- Job: front wall of a hollow column that carries one side of a tilting furnace. 120 a year.
- Datum: y rearward from the furnace's front panel, z up from the floor.
- Below: a foot plate, top at z = 60. The column's rear wall stands at y = 300 there, and its front should stand near y = 17.
- Above: a head plate 20 thick, top at z = 718, front edge at y = -292. On it lies a second plate that begins at y = -310.
- Sides: two plates whose outer faces are 112 apart butt against this wall from behind.
- Moulds pass in front. Stay behind the line from (y -155, z 62) to (-292, 675); further forward, stay above z = 680.
- Load: the column's foot is bent forward by 4.5 kN·m (cylinder 11.9 kN x 0.34 m, weight 3.1 kN x 0.16 m).
- Splashes of copper may hit it.

The column's head must hang over the mould's path while its foot stays out of it. A vertical wall below the head's front edge would stand where the moulds roll, so this one leans.

It is one strip of 6 mm S235, laser-cut 112 mm wide and folded twice on the brake with an inner radius of 8. From the foot it rises upright to z = 207, leans forward by 32° to z = 641, and then by 39° to the head. The last bend is only 7°; it brings the top 14 mm further forward than a straight run would. Two folds replace two welds across a loaded wall.

The strip covers the edges of both side plates, so the seams can be reached from outside. Its top is cut square and ends 2 mm below the head's upper face. A strip 8 mm longer would rise 4 mm above the head, just in front of the plate that lies there, and clear that plate's lower edge by only 0.2 mm. That is less than folding and welding can hold, so the plate might foul it and not lie flat. The side plates end level with the head, so the last 3 mm of their edges stay bare.

With the walls 277 mm apart, bending presses on this one with 4.5 / 0.277 = 16 kN. Over 112 x 6 mm that is 24 MPa.

The model, in CadQuery:

```python
"""Upright front."""

import cadquery as cq

BASE_H = 50
SOLE_T = 10
SOLE_Z = BASE_H + SOLE_T
UPRIGHT_X = (444, 556)
SKIN_T = 6
SKIN_R = 8
UPRIGHT_HALF = (UPRIGHT_X[1] - UPRIGHT_X[0]) / 2
HEAD_Z = 718
HEAD_Y = (-318, 45)
UPRIGHT_FRONT = [(HEAD_Y[0], HEAD_Z), (-255, 641), (17, 207), (17, SOLE_Z)]
TOP_CUT = 8  # ends the strip below the plate that lies on the head


def beside(path, offset):
    """The path moved to its left."""
    points = [cq.Vector(*p) for p in path]
    ways = [(q - p).normalized() for p, q in zip(points, points[1:])]
    moved = []
    for p, a, b in zip(points, ways[:1] + ways, ways + ways[-1:]):
        q = p + cq.Vector(-a.y - b.y, a.x + b.x) * (offset / (1 + a.dot(b)))
        moved.append((q.x, q.y))
    return moved


top, bend = (cq.Vector(*p) for p in UPRIGHT_FRONT[:2])
top = top + (bend - top).normalized() * TOP_CUT
path = [(top.x, top.y), *UPRIGHT_FRONT[1:]]
outside = beside(path, SKIN_T)

result = (
    cq.Workplane("YZ")
    .polyline(path + outside[::-1])
    .close()
    .extrude(UPRIGHT_HALF, both=True)
)

# both faces of the sheet share their centre at each bend
for line, radius in ((path, SKIN_R), (outside, SKIN_R + SKIN_T)):
    for y, z in line[1:-1]:
        result = result.edges(cq.selectors.NearestToPointSelector((0, y, z))).fillet(radius)
```
